- Closes a bay on the underside of a drone's port wing or port tail panel, and carries the servo that moves the flap behind it.
- Datum: the middle of the bay, on the outer surface; mm, x outboard, y aft, z into the wing.
- Opening: 72.6 x 66.6 with corner radii of 4.3 in the tail, 72.8 x 66.8 with 4.4 in the wing. The plate's seat lies at z 1.2 and leaves 54 x 48 clear. Pilot holes for 2.2 mm tapping screws at 62 x 56.
- The servo's two lugs, 2 thick, take 2.2 mm tapping screws at x 0.5, y plus and minus 19.
- Its shaft lies along x at y 7.5, z 6.4, level with the middle of the lugs. The arm, 2.5 thick and 7 wide, is centred on x 20.25, points out through the cover and swings 25° each way.
- A stalled servo gives 1.1 N m, or 61 N in its rod.
- Weather: dry, 0 to 35 °C.
- Ten a year.

This lid is also the servo's mount, so undoing four screws and the rod brings out both. Plate and posts in one piece are a simple print in PA12, then painted to match the skin.

The plate is 72 x 66 x 1.2 mm with 4 mm corners, which leaves at least 0.3 mm all round.

Two posts, 6.5 mm across, end 5.4 mm above the outer face. With lugs 2 mm thick, that puts the shaft at 6.4 mm. Their 1.7 mm pilot holes run through the plate, which gives the tapping screws all the depth there is. At stall the 1.1 N m pulls 1.1 / 0.038 = 29 N on one post, besides the rod's sideways 61 N.

The arm leaves through a slot 4 mm wide and 18 mm long. At 25° the arm's edge reaches about 7 mm from the shaft's line at the outer face, and the slot gives it 9.

CAD program (CadQuery, mm):

```python
"""Port servo cover."""

import cadquery as cq

COVER = (72, 66, 1.2)
COVER_SCREWS = (62, 56)
ARM_THICK = 2.5
SERVO_AXIS, SERVO_LUGS = (21.5, 7.5, 6.4), (0.5, 19)


def make_controller_cover():
    # the plain plate with its four screw holes
    return (
        cq.Workplane("XY")
        .box(*COVER, centered=(True, True, False))
        .edges("|Z")
        .fillet(4)
        .faces(">Z")
        .workplane(origin=(0, 0, 0))
        .rarray(*COVER_SCREWS, 2, 2)
        .hole(2 * 1.2)
    )


def make_servo_cover():
    lugs = cq.Workplane("XY").pushPoints(
        [(SERVO_LUGS[0], -SERVO_LUGS[1]), (SERVO_LUGS[0], SERVO_LUGS[1])]
    )
    bosses = lugs.circle(6.5 / 2).extrude(SERVO_AXIS[2] - 1)
    bores = lugs.circle(1.7 / 2).extrude(SERVO_AXIS[2], combine=False)
    pocket = (
        cq.Workplane("XY")
        .box(4, 18, COVER[2], centered=(True, True, False))
        .edges("|Z")
        .fillet(1)
        .translate((SERVO_AXIS[0] - ARM_THICK / 2, SERVO_AXIS[1], 0))
    )
    return make_controller_cover().union(bosses).cut(bores).cut(pocket)


result = make_servo_cover()
```
